At the hinge end of a three-pole fuse switch, the live lower contacts must stay out of reach of a 12 mm test finger while a lid swings the links out by 70 degrees. Measured from the switch's middle toward this end (y) and from its mounting plate (z), poles stand at x = 0 and ±33 mm, the 6 mm blades end at y = 39.25, the hinge is at y = 68, z = 30, and the base is 101 mm wide, ends at y = 95.5 and z = 44, and carries 0.9 mm side nubs at y = 85.5, z = 30. The lid's sides are 101.3 mm apart inside; when open, its two heels stop on this part at y = 93.5 to 98, z = 46, with up to 577 N each (200 x 160 / 27.7 / 2). The lid's partitions, up to 2.4 mm thick at x = ±16.5, swing out with the links and reach y = 34.1 at z = 46; the links' bodies reach y = 30.3 there. Cables to 70 mm² enter at the end, a 36 x 14 x 0.5 mm marking tag needs a place, and 20,000 are needed a year.

The stop load is the hard part. Corner posts under the heels run down to the mounting plate, so the 577 N does not pass through the snaps. The side of a post is 5.5 x 1.9 mm at its foot: 577 / 10.5 = 55 MPa, even without help from the end wall. Glass-filled polyamide bears that, and a flame-retardant grade suits live parts. The guard is injection moulded.

The blades swing toward the hinge as they rise. At the guard's face they reach 68 - √(28.75² - 16²) = 44 mm, so the slots run to y = 47. They narrow from 9.2 to about 7.2 mm, which guides a blade and stops a finger's 12 mm body. They do not stop the test finger's tip, which tapers to 4 mm and enters such a slot by about 6 mm, while the contacts' jaws begin 2 mm under the plate and, at the slots' open ends, at y = 30.75. The tip can touch them there, so the need is missed. The 6 mm blades leave no room for slots that would keep the tip out, so before the guard is made, its ratings field must gain a warning: no hand in the open switch until the supply is off.

The front plate is 2 mm thick and 100.4 mm wide, to fit between the lid's sides. Slits free the side skirts so that they snap over the nubs, and ledges let a finger lift them off. The end wall has break-outs 22 and 10 mm wide for cables. The tag lies flush in a 0.5 mm recess, beside a shallow field for the ratings.

The part in build123d (millimetres):

```python
"""Lower guard."""

from build123d import *

DRAFT = 0.6
SWITCH_W = 106
SWITCH_L = 196
POLE = 33
POLES = (-POLE, 0, POLE)
BASE_W = 101
BASE_H = 44
PIVOT_Z = 30
POST = 5.5
SNAP_Y = 85.5
GUARD_W, GUARD_H, GUARD_T, SKIRT_Y, SKIRT_Z, SKIRT_IN = 100.4, 46, 2, 80, 24, 50.8
GUARD_EDGE = {"upper": 29, "lower": 31}
SLOT_W, BREAK_R, KNOCK_R, BREAK_Z, SLIT = 7.2, 11, 5, 26, 1.2
TAG_AT, TAG_W, TAG_L, TAG_T = (27.5, 83), 36, 14, 0.5
BETWEEN = (-POLE / 2, POLE / 2)
FORK_Y = 33.5
FORK_GAP = 2.6
CUT = Mode.SUBTRACT
FLAT, ACROSS, ALONG = [Plane.XY], [Plane.YZ], [Plane((0, 0, 0), (-1, 0, 0), (0, 1, 0))]


def grow(outline, start, end, draft=DRAFT, mode=Mode.ADD, on=FLAT):
    """Extrudes a sketch from start to end on each plane, narrowing by the draft."""
    solid = extrude(outline, abs(end - start), dir=(0, 0, 1), taper=draft, mode=Mode.PRIVATE)
    solid = solid if end > start else solid.mirror(Plane.XY)
    add([plane.offset(start) * solid for plane in on], mode=mode)


def pad(width, y, start, end, x=(0,), r=0, **how):
    """A rectangle at each x, from y[0] to y[1] or y long about the middle."""
    y0, y1 = y if isinstance(y, tuple) else (-y / 2, y / 2)
    with BuildSketch(mode=Mode.PRIVATE) as plan:
        with Locations([(u, (y0 + y1) / 2) for u in x]):
            RectangleRounded(width, y1 - y0, r) if r else Rectangle(width, y1 - y0)
    grow(plan.sketch, start, end, **how)


def prism(points, start, end, flips=((1, 1),), **how):
    """A polygon and its mirror images."""
    with BuildSketch(mode=Mode.PRIVATE) as plan:
        for i, j in flips:
            corners = [(i * x, j * y) for x, y in points]
            turn = sum(a[0] * b[1] - a[1] * b[0] for a, b in zip(corners, corners[1:] + corners[:1]))
            Polygon(corners if turn > 0 else corners[::-1], align=None)
    grow(plan.sketch, start, end, **how)


def mirrored(half):
    return [(-x, y) for x, y in half[::-1]] + half


def guard_room(mode):
    pad(2 * SKIRT_IN + 0.6, (0, SWITCH_L / 2 - GUARD_T + 0.2), 0, BASE_H, draft=0.55, mode=mode)


def blade_slots(end, top):
    """Their flanks lead the blades in."""
    pad(SLOT_W + 2, (0, end + 1), top, top - GUARD_T, x=POLES, draft=26, mode=CUT)


def guard(edge):
    """Front plate from the given edge, snap skirts with finger ledges, corner posts, and an end wall with two sizes of break-out."""
    end = SWITCH_L / 2
    with BuildPart() as part:
        pad(SWITCH_W, (SKIRT_Y, end), SKIRT_Z, GUARD_H, draft=0)
        pad(SWITCH_W + 4, (SKIRT_Y, end - POST - 2.5), SKIRT_Z, SKIRT_Z + GUARD_T, draft=0)
        pad(SWITCH_W, (end - POST, end), 0, SKIRT_Z, draft=0)
        pad(SWITCH_W, (end, end + 5), 0, GUARD_T, draft=0)
        guard_room(CUT)
        pad(GUARD_W, (edge, SKIRT_Y), BASE_H, GUARD_H, draft=0)
        pad(FORK_GAP + 0.6, (0, FORK_Y + 1), BASE_H, GUARD_H, x=BETWEEN, draft=0, mode=CUT)
        for s in (-1, 1):
            pad(4.6, (PIVOT_Z - 1.3, PIVOT_Z + 2.6), s * SWITCH_W / 2, s * BASE_W / 2, x=(SNAP_Y,), draft=0, mode=CUT, on=ACROSS)
            pad(1.5, (0, BASE_H - 2), s * SWITCH_W / 2, s * BASE_W / 2, x=(end - POST - 0.75,), draft=0, mode=CUT, on=ACROSS)
        with BuildSketch(mode=Mode.PRIVATE) as dashes:
            with Locations([(x, BREAK_Z) for x in POLES]):
                with PolarLocations(BREAK_R, 4, start_angle=22.5, angular_range=180):
                    Rectangle(SLIT, 6)
                with Locations([(s * BREAK_R, y) for s in (-1, 1) for y in (-5.5, -22, -16)]):
                    Rectangle(SLIT, 8.4)
                with PolarLocations(KNOCK_R, 6):
                    Rectangle(SLIT, 3.8)
        grow(dashes.sketch, end - GUARD_T - 1, end + 5, draft=0, mode=CUT, on=ALONG)
        pad(5, (end - 1.2, end + 1), GUARD_H, GUARD_H - 1, x=BETWEEN, draft=0, mode=CUT)
    return part.part


def tag_outline(grown=0):
    x, y = TAG_W / 2 + grown, TAG_L / 2 + grown
    ear = TAG_W / 2 - 7 - grown
    return mirrored([(ear, 1 - y), (ear, -y), (x, -y), (x, y), (ear, y), (ear, y - 1)])


with BuildPart() as lower:
    add(guard(GUARD_EDGE["lower"]))
    blade_slots(47, GUARD_H)
    prism(tag_outline(0.2), GUARD_H, GUARD_H - TAG_T, draft=0, mode=CUT, on=[Plane.XY.shift_origin((*TAG_AT, 0))])
    pad(35, (56, 93), GUARD_H, GUARD_H - 0.3, x=(-30,), r=1, draft=0, mode=CUT)  # field for the ratings

result = lower.part
```
